This part holds a hand-turned setting screw at the rear of a machine foot, 40 a year. Take the middle of the foot plate's rear edge, on its top face, as datum; x points forward.

The plate has holes for M8 screws from below at (12, ±61) and (32, ±61). A sliding sole, 72 mm wide, comes back to x = 38 on the plate. The setting screw lies along x, 23 mm above the plate. Its 11.92 mm shank turns in this part, and its M12 thread must pass through from behind. A clip behind and a wheel hub in front, 12.25 mm apart, hold it endways. The wheel is 40 mm in diameter and 22 mm long, and fingers need 25 mm on each side.

A gauge tongue at y = 57 to 65, 29 to 39 mm above the plate, comes back to x = 45. Its gap to this part shows the setting. Setting takes about 25 N. Room: 180 mm wide.

A U shape open to the front answers most of this: a cross wall holds the screw, and two legs flank the wheel. It is milled from S235 bar and painted.

The wall is 12 mm thick, leaving the screw 0.25 mm of end play between clip and hub. Its hole is 12.5 mm, so that the M12 thread passes. The gap is 94 mm wide, which gives 27 mm for fingers on each side of the wheel and clears the sole by 11 mm on each side. Its inner corners have 8.5 mm radii, which a 16 mm end mill can cut.

Each leg is 35 mm wide and takes two M8 threads, 15 mm deep. The legs end at x = 44, so the tongue's gap starts at 1 mm. At 41 mm high, they stand just above the tongue's top edge and give it a full face to read against.

The model, in build123d:

```python
"""Foot block."""

from collections import namedtuple
from build123d import *

X = Vector(1, 0, 0)
Z = Vector(0, 0, 1)
BOTH = (-1, 1)
ON_BASE = (Align.CENTER, Align.CENTER, Align.MIN)
M8 = (8, 1.25)
Drilled = namedtuple("Drilled", "at along d depth kind thread thread_depth", defaults=("drill", None, 0))


def tapped(at, along, thread, thread_depth, depth=None):
    return Drilled(at, along, round(thread[0] - thread[1], 1), depth or thread_depth + 2 * thread[1], "tap", thread, thread_depth)


FOOT_T = 9
FOOT_BLOCK_L, FOOT_BLOCK_W, FOOT_BLOCK_H, FOOT_WALL, FOOT_GAP, FOOT_GAP_R = 44, 164, 41, 12, 94, 8.5
FOOT_SCREWS = [(x, s * 61) for x in (12, 32) for s in BOTH]
SETTING_Z = 32
FOOT_BLOCK_HOLES = [*[tapped((x, y, 0), Z, M8, 15) for x, y in FOOT_SCREWS], Drilled((0, 0, SETTING_Z - FOOT_T), X, 12.5, FOOT_WALL + 1)]


def barrel_of(d, start, end, along=Z, at=(0, 0, 0), mode=Mode.ADD):
    """A round feature, from start to end along a direction."""
    with Locations(Plane(Vector(at) + along * start, z_dir=along)):
        Cylinder(d / 2, end - start, align=ON_BASE, mode=mode)


def cut_holes(holes):
    for hole in holes:
        if hole.depth:
            barrel_of(hole.d, 0, hole.depth, hole.along, hole.at, Mode.SUBTRACT)
        if hole.kind in ("drill", "tap", "sink"):
            with Locations(Plane(Vector(hole.at) + hole.along * hole.depth, z_dir=hole.along)):
                Cone(hole.d / 2, 0, hole.d * (0.5 if hole.kind == "sink" else 0.3), align=ON_BASE, mode=Mode.SUBTRACT)
        if hole.thread:
            barrel_of(hole.thread[0], 0, hole.thread_depth, hole.along, hole.at, Mode.SUBTRACT)


def foot_block_outline():
    with BuildSketch() as sketch:
        RectangleRounded(FOOT_BLOCK_L, FOOT_BLOCK_W, 1.5, align=(Align.MIN, Align.CENTER))
        with Locations((FOOT_WALL, 0)):
            RectangleRounded(2 * FOOT_BLOCK_L, FOOT_GAP, FOOT_GAP_R, align=(Align.MIN, Align.CENTER), mode=Mode.SUBTRACT)
    return sketch.sketch


outline = foot_block_outline()
thickness = FOOT_BLOCK_H
holes = FOOT_BLOCK_HOLES
pocket = None
depth = 0

with BuildPart() as piece:
    extrude(outline, thickness)
    if pocket:
        extrude(pocket, depth, mode=Mode.SUBTRACT)
    cut_holes(holes)

result = piece.part
```
